Housing of a 0.38 kg laser module that is set to height by hand and clamped. Datum: beam axis at the housing's lower edge; x right, y rear, z up.
- Inside: a stack 43.6 × 40.6 mm across, its corners rounded to 2.5 mm, centred on the beam, up to z = 94. Its fan has a 37.4 mm bore and a 21 mm hub. It draws air in above z = 69.4 and blows down.
- The stack's heat sink touches the left side at x = −22, with M3 threads at y = 0, z = 12 and 44. Their height varies by ±0.5.
- A hex key must reach a screw at y = 0, z = 52.4 from the right.
- At the rear the housing slides on a dovetail guide with 60° flanks, 26.5 mm at the neck and 8.35 thick, 3.4 of it outside the housing.
- A clamp screw through the guide pushes with 250 N, between z = 15 and 71.
- An M3 stop screw sits at z = 90, on the guide's centreline. A nut inside holds it; the stack leaves room for the nut there.
- A lid closes the top.
- 1,500 a year.

Walls and dovetail run the full height, so one extrusion gives both. I saw 6063-T6 to 94 mm, mill the openings, tumble and anodise it. Outside it is 48 × 51 mm, with 2 mm walls round a 44 × 41 mm cavity.

The rear is 8 mm thick. The dovetail slot takes 5 of that, 27 mm wide at its mouth, and leaves a 3 mm floor for the clamp screw. As a beam 33 mm wide and 33 long, the floor sees 250 × 33 / 4 over 49 mm³, about 42 MPa.

Eighteen slots in the front and both sides let air in. About 830 mm² lies above the fan, against 750 in its blade ring.

The heat sink's two screws pass upright slots, 4.8 × 3.6 mm, which take up the varying height. A 10 mm hole on the right admits the key. The stop screw has a 3.4 mm hole in the dovetail's floor. The thick rear corners are tapped M2.5 for the lid.

The part in build123d (millimetres):

```python
"""Laser shell."""

import math
from build123d import *

M3_CLEAR = 3.4
WALL = 2
SHELL_W = 48
SHELL_D = 51
SHELL_H = 94
SHELL_R = 4.5
CAVITY_D = 41
SHELL_FRONT = -CAVITY_D / 2 - WALL
SHELL_REAR = SHELL_FRONT + SHELL_D
SHELL_BEVEL = 0.7
DOVETAIL_W, DOVETAIL_DEEP, DOVETAIL_FLARE = 27, 5, math.tan(math.radians(30))
DOVETAIL_FLOOR = SHELL_REAR - DOVETAIL_DEEP
VENT_W, VENT_PITCH = 3.6, 6
FRONT_VENTS = [((k - 2.5) * VENT_PITCH, 65.5, top) for k, top in enumerate((70.7, 75.7, 83.5, 83.5, 75.7, 70.7))]
SIDE_MID = SHELL_FRONT + SHELL_D / 2
SIDE_VENTS = [(SIDE_MID + (k - 2.5) * VENT_PITCH, 67, 85.5) for k in range(6)]
ACCESS_D = 10
ACCESS_Z = 53.5
STOP_Z, SINK_SCREWS, SINK_SLOT = 90, (12, 44), 4.8  # the stop screw; two screws hold the heat sink to the left wall, in slots that take up the stack's tolerance
CAP_SCREWS, CAP_TAP = [(-20, 24.8), (20, 24.8)], 7
SINK_FOOT = SHELL_W / 2 - WALL


def outline(corners):
    """A flat shape through corners (x, y) or (x, y, radius)."""
    with BuildSketch() as shape:
        Polygon(*[c[:2] for c in corners], align=None)
        for x, y, radius in (c for c in corners if len(c) == 3):
            fillet(shape.vertices().sort_by_distance((x, y, 0))[0], radius)
    return shape.sketch


def about_y(half):
    return half + [(-x, *rest) for x, *rest in half[::-1] if x]


def shell_outline(inset=0):
    half = SHELL_W / 2 - inset
    return outline(about_y([(half, SHELL_FRONT + inset, SHELL_R - inset), (half, SHELL_REAR, 1), (DOVETAIL_W / 2, SHELL_REAR, 0.4), (DOVETAIL_W / 2 + DOVETAIL_DEEP * DOVETAIL_FLARE, DOVETAIL_FLOOR, 0.4)]))


def shell_section():
    with BuildSketch() as section:
        add(shell_outline())
        add(outline(about_y([(SHELL_W / 2 - WALL, -CAVITY_D / 2, SHELL_R - WALL), (SHELL_W / 2 - WALL, CAVITY_D / 2, 0.5)])), mode=Mode.SUBTRACT)
    return section.sketch


with BuildPart() as bevelled:  # front and sides
    with BuildSketch():
        with Locations((0, SHELL_FRONT)):
            RectangleRounded(SHELL_W, 2 * SHELL_D, SHELL_R, align=(Align.CENTER, Align.MIN))
    extrude(amount=SHELL_H)
    chamfer(bevelled.edges().group_by(Axis.Z)[-1], SHELL_BEVEL)
with BuildPart() as shell:
    extrude(shell_section(), amount=SHELL_H)
    add(bevelled.part, mode=Mode.INTERSECT)
    for plane, vents in ((Plane.XZ.offset(-SHELL_FRONT), FRONT_VENTS), (Plane.YZ.offset(SHELL_W / 2), SIDE_VENTS), (Plane.YZ.offset(WALL - SHELL_W / 2), SIDE_VENTS)):
        with BuildSketch(plane):
            for across, low, high in vents:
                with Locations((across, (low + high) / 2)):
                    SlotOverall(high - low, VENT_W, rotation=90)
        extrude(amount=-WALL, mode=Mode.SUBTRACT)
    with Locations(Plane((SHELL_W / 2, SIDE_MID, ACCESS_Z), z_dir=(1, 0, 0))):
        Hole(ACCESS_D / 2, WALL + 1)
    with BuildSketch(Plane.YZ.offset(-SINK_FOOT)):
        with Locations(*[(0, z) for z in SINK_SCREWS]):
            SlotOverall(SINK_SLOT, VENT_W, rotation=90)
    extrude(amount=-WALL, mode=Mode.SUBTRACT)
    with Locations(Plane((0, DOVETAIL_FLOOR, STOP_Z), z_dir=(0, 1, 0))):
        Hole(M3_CLEAR / 2, 2 * WALL)  # for the stop screw
    with Locations(*[(x, y, SHELL_H) for x, y in CAP_SCREWS]):
        Hole(2.5 / 2, CAP_TAP)  # M2.5

result = shell.part
```
